The drone lands on two long runners, one on each side; we build 600 of them a year. They rest on mud, stubble and truck beds, and get hosed down.

Measured from the runner's middle, two legs meet it at ±78 mm. Each is held by a clamp 54 mm long with a 22.2 mm bore and an M3 bolt through its centre, square to the leg, which leans 17° from upright. Foam sleeves with a 21.6 mm bore are pushed on: one 92 mm long in the middle, and one of 120 mm centred at ±222 mm. A rubber plug made for 22 mm tube closes each end.

In a 2 g landing across a furrow, the two end sleeves of a runner carry everything and take 200 N each.

Across a furrow each end sleeve bends the runner at the leg: 200 N × 144 mm = 29 N m. Aluminium tube of 22.2 mm with a 1.2 mm wall has a section modulus of 395 mm³, so it sees 73 MPa. 6061-T6 yields near 275 MPa, which leaves a reserve for stones and truck beds; phenolic tube of this size would have little.

The length is 580 mm, which leaves 8 mm of bare tube outside each end sleeve. The foam grips by being 0.6 mm tighter than the tube.

Two 3.4 mm cross holes at ±78 mm take the clamps' bolts. They run square to the leg, so they lie within 17° of level, close to the neutral axis of the landing's bending, where a hole costs the least strength.

The runner is sawn, drilled in a jig and deburred.

CAD program (CadQuery, mm):

```python
"""Skid. Drilled square to the legs' lean for the bolts of the clamps."""

import cadquery as cq

M3, M4, M5 = 3, 4, 5
CLEAR = {M3: 3.4, M4: 4.5, M5: 5.5}
SKID_D = 22.225
SKID_WALL = 1.2
SKID_L = 580
LEG_Y = 78

tube = (
    cq.Workplane("XY", origin=(0, 0, -SKID_L / 2))
    .circle(SKID_D / 2)
    .circle(SKID_D / 2 - SKID_WALL)
    .extrude(SKID_L)
)

bolts = (
    cq.Workplane("YZ")
    .pushPoints([(0, -LEG_Y), (0, LEG_Y)])
    .circle(CLEAR[M3] / 2)
    .extrude(SKID_D, both=True)
)

result = tube.cut(bolts)
```
